- Gives a toy's drive wheel its grip on hard floors.
- Datum: the wheel's centre. The hard rim is 11.2 mm across and 4 mm wide, with a bead round its middle: 0.5 mm high, 1.8 mm wide at the foot and 0.8 mm at the top.
- Rolling diameter 16 to 16.5 mm.
- The wheel runs in a cut-out 19.6 mm long; its inner side has 1.2 mm of room.
- In play it carries 0.7 N and is dragged sideways whenever the toy turns on the spot. In the toy safety test up to 133 N may press on one wheel.
- Fitted by hand, without glue, and must not come off or creep round the rim.
- Two a toy, 200,000 a year.

With no glue, the tyre has to hold by its own stretch. I mould it with a 10.6 mm bore for the 11.2 mm rim, and a groove inside that drops over the bead and stops it from walking off sideways.

The stretch averages 3.8 %. With TPE of about 3 MPa and a section of 9 mm², the ring pulls with 1.0 N. Its friction on the rim then holds 2π × 1.0 × 0.5 × 5.6 = 18 mN·m. The floor can ask for only 0.7 × 0.7 × 8 = 4 mN·m in play.

TPE is injection moulded like the hard plastics and needs no curing. It is soft enough to be stripped off the core that forms the groove.

The tyre is 4 mm wide and 16 mm across as moulded, and grows by about 0.4 mm on the rim. Its edges are rounded by 1.6 mm. Under 133 N it flattens; that it recovers is to be tested.

CAD program (CadQuery, mm):

```python
"""Tyre."""

import cadquery as cq

WHEEL_D = 16
WHEEL_W = 4
RIM_D, RIM_BEAD, TYRE_STRETCH = 11.2, 0.5, 0.3  # the tyre is stretched over the wheel's bead


def rim_profile(r):
    """The wheel's rim with its bead, from the inner side to the outer."""
    return [(r, -WHEEL_W / 2), (r, -0.9), (r + RIM_BEAD, -0.4), (r + RIM_BEAD, 0.4), (r, 0.9), (r, WHEEL_W / 2)]


def make_tyre():
    r, half = WHEEL_D / 2, WHEEL_W / 2
    return (
        cq.Workplane("XZ")
        .polyline([*rim_profile(RIM_D / 2 - TYRE_STRETCH), (r, half), (r, -half)])
        .close()
        .revolve(360, (0, 0), (0, 1))
        .edges("%CIRCLE")
        .edges(cq.selectors.RadiusNthSelector(-1))
        .fillet(1.6)
    )


result = make_tyre()
```
